- Top fitting of a tripod leg: joins the leg's tube to a hinge between two ears.
- Datum: hinge axis, crossing the tube's axis at a right angle.
- Tube: 30 mm outside, 27 mm bore, starting 14.5 mm below the hinge axis. Two ribs inside, 3 mm wide and 0.7 mm high, lie in the plane of the hinge axis.
- Hinge pin: 5.95 mm. Ears: 12 mm apart at the pin; at its height there is 11.5 mm of room inward.
- A flat washer (12 mm across, 0.5 mm) goes on one side, a wave washer (12 mm across, 1.3 mm free) on the other. Both are slid in from the outer side after the leg is in place.
- The leg swings from 4.5° to 28.5° off upright. Its drag, up to 1 N m, is set with a key from outside.
- Load 70 N at the pin; outdoor use; 60,000 a year.

The piece needs an eye, a socketed joint and a shoulder in one, 60,000 times a year, so it is die-cast in A380 and tumbled bright.

The eye is 11.2 mm wide and 19 mm across, reamed to 6 mm. Each face has a nest 0.3 mm deep and 12.6 mm wide, open outward. Between nests and ears there is 1.4 mm at the pin: 0.5 mm for the flat washer and 0.9 mm for the wave washer, which is thus pressed. Its free height wouldn't enter that gap, so the nest's floor falls away at 20° towards the mouth and squeezes it on the way in.

A 26.7 mm spigot, 20 mm long, is glued in the tube. Two grooves clear the ribs and fix the leg's angle, and a 30 mm shoulder meets the tube's end. The spigot and neck are cored to keep the metal even. An M4 hole from the outer side takes a screw that presses on the pin and sets the drag.

CAD program (FreeCAD, mm):

```python
"""Leg lug."""

import FreeCAD as App
import Part
from FreeCAD import Vector
from math import cos, radians, sin, tan

DRAFT = 1
SPREAD = 28.5
UPPER_D = 30
TUBE_WALL = 1.5
RIB_W, RIB_H = 3, 0.7  # two ribs in each outer tube
TUBE_TOP = 14.5
EYE_R, EYE_W, FLANGE_T, SPIGOT_L, DRAG_TILT = 9.5, 11.2, 2.5, 20, 17
HINGE_D = 6
WASHER_NEST = 0.3
NEST_D = 12.6
NEST_LEAD = 20  # each nest's floor falls away to its mouth, which takes the wave washer at its free height of 1.3

X, Y, Z = Vector(1, 0, 0), Vector(0, 1, 0), Vector(0, 0, 1)


def hole(at, along, d, depth, **more):
    return dict(at=at, along=along, d=d, depth=depth, **more)


DRAG_WAY = Vector(cos(radians(DRAG_TILT - SPREAD)), 0, sin(radians(DRAG_TILT - SPREAD)))
LUG_HOLES = [
    hole(Vector(0, EYE_W / 2, 0), Vector(0, -1, 0), HINGE_D - 0.2, EYE_W + 2, ream=HINGE_D),
    hole(DRAG_WAY * EYE_R, DRAG_WAY * -1, 3.3, 10.5, tap=4, tap_depth=9.4),
]


def polygon(points):
    return Part.Face(Part.makePolygon([*points, points[0]]))


def revolved(points, axis, out):
    """Revolves an outline of (radius, height) points about the axis; the seam lies toward out."""
    return polygon([out * r + axis * h for r, h in points]).revolve(Vector(), axis, 360)


def drill(body, holes):
    """Drilled, reamed and tapped holes; threads stand at their major diameter."""
    for h in holes:
        at, along, r, depth = h["at"], h["along"], h["d"] / 2, h["depth"]
        body = body.cut(Part.makeCylinder(r, depth, at, along))
        body = body.cut(Part.makeCone(r, 0, 0.6 * r, at + along * depth, along))
        for d, length in (h.get("tap"), h.get("tap_depth")), (h.get("ream"), depth - 0.5):
            if d:
                body = body.cut(Part.makeCylinder(d / 2, length, at, along))
    return body


def lean(length, angle=DRAFT):
    return length * tan(radians(angle))


def drafted(points, height):
    """Extrudes a convex, counterclockwise outline of (x, z) points both ways from y = 0, with draft."""
    middle = [Vector(x, 0, z) for x, z in points]
    count = len(middle)
    inward = [(Y * -1).cross(middle[i] - middle[i - 1]).normalize() for i in range(count)]
    faces = []
    for y in (-height, height):
        end = []
        for i in range(count):
            n1, n2 = inward[i], inward[(i + 1) % count]
            end.append(middle[i] + (n1 + n2) * (lean(height) / (1 + n1.dot(n2))) + Y * y)
        faces.append(polygon(end))
        for i in range(count):
            faces.append(polygon([middle[i - 1], middle[i], end[i], end[i - 1]]))
    return Part.makeSolid(Part.makeShell(faces))


def slot(a, b, d, way, depth, taper):
    """Tapered slot with its round ends centred on a and b."""
    across = way.cross(b - a).normalize()
    wide, narrow, rise = across * (d / 2), across * (d / 2 - lean(depth, taper)), way * depth
    straight = polygon([a - wide, a + wide, a + narrow + rise, a - narrow + rise]).extrude(b - a)
    end = polygon([a, a + wide, a + narrow + rise, a + rise]).revolve(a, way, 180)
    return straight.multiFuse([end, end.rotated((a + b) * 0.5, way, 180)])


def lug_casting():
    neck, bore = TUBE_TOP - FLANGE_T, UPPER_D / 2 - TUBE_WALL - 0.15
    end, floor = -TUBE_TOP - SPIGOT_L, EYE_W / 2 - WASHER_NEST
    side = EYE_R - lean(EYE_W / 2)
    eye = revolved([(0, -EYE_W / 2), (side, -EYE_W / 2), (EYE_R, 0), (side, EYE_W / 2), (0, EYE_W / 2)], Y, Z * -1)
    lug = eye.fuse(
        drafted([(0.5 - EYE_R, -2), (-EYE_R - 0.5, -neck - 1), (EYE_R + 2, -neck - 1), (EYE_R - 1, -3.8)], EYE_W / 2)
    )

    # the washers' nests are open outward, with a lead-in, so that they slide in between lug and ear
    ramp = [(0, floor), (NEST_D / 2, floor), (NEST_D, floor - lean(NEST_D / 2, NEST_LEAD))]
    mouth = Y * (EYE_W / 2)
    nest = slot(mouth, mouth + X * (2 * EYE_R), NEST_D, Y * -1, EYE_W / 4, 10)
    core = revolved([*[(r, -y) for r, y in ramp[::-1]], *ramp], Y, Z * -1)
    for tool in nest, nest.mirror(Vector(), Y):
        lug = lug.cut(tool.cut(core))

    half = [(2.7, floor), (0, floor)]  # cored hole
    lug = lug.cut(revolved([*[(r, -y) for r, y in half[::-1]], (2.4, 0), *half], Y, Z * -1))

    lug = lug.fuse(
        revolved([(0, 1 - neck), (UPPER_D / 2 - 0.6, -neck - 0.2), (UPPER_D / 2, -neck - 0.8), (UPPER_D / 2, 0.1 - TUBE_TOP), (bore, -TUBE_TOP),
                  (bore, end + 1), (bore - 0.5, end), (10.8, end), (10, -TUBE_TOP - 1), (9, -TUBE_TOP), (0, -TUBE_TOP)], Z, Y)
    )

    # grooves for the tube's ribs
    groove_w, groove_h = RIB_W + 0.8, 2 * RIB_H + 0.3
    inner, outer = groove_w / 2 - lean(groove_h, 6), groove_w / 2
    groove = polygon([Vector(-inner, bore - groove_h / 2, end), Vector(inner, bore - groove_h / 2, end),
                      Vector(outer, bore + groove_h / 2, end), Vector(-outer, bore + groove_h / 2, end)]).extrude(Z * SPIGOT_L)
    lug = lug.cut(groove).cut(groove.mirror(Vector(), Y))

    # coring of the neck
    reach = (15 - 4.4) / 2
    return lug.cut(slot(Vector(-reach, 0, -TUBE_TOP), Vector(reach, 0, -TUBE_TOP), 4.4, Z, 9, 3))


result = drill(lug_casting(), LUG_HOLES).removeSplitter()
Part.show(result)
```
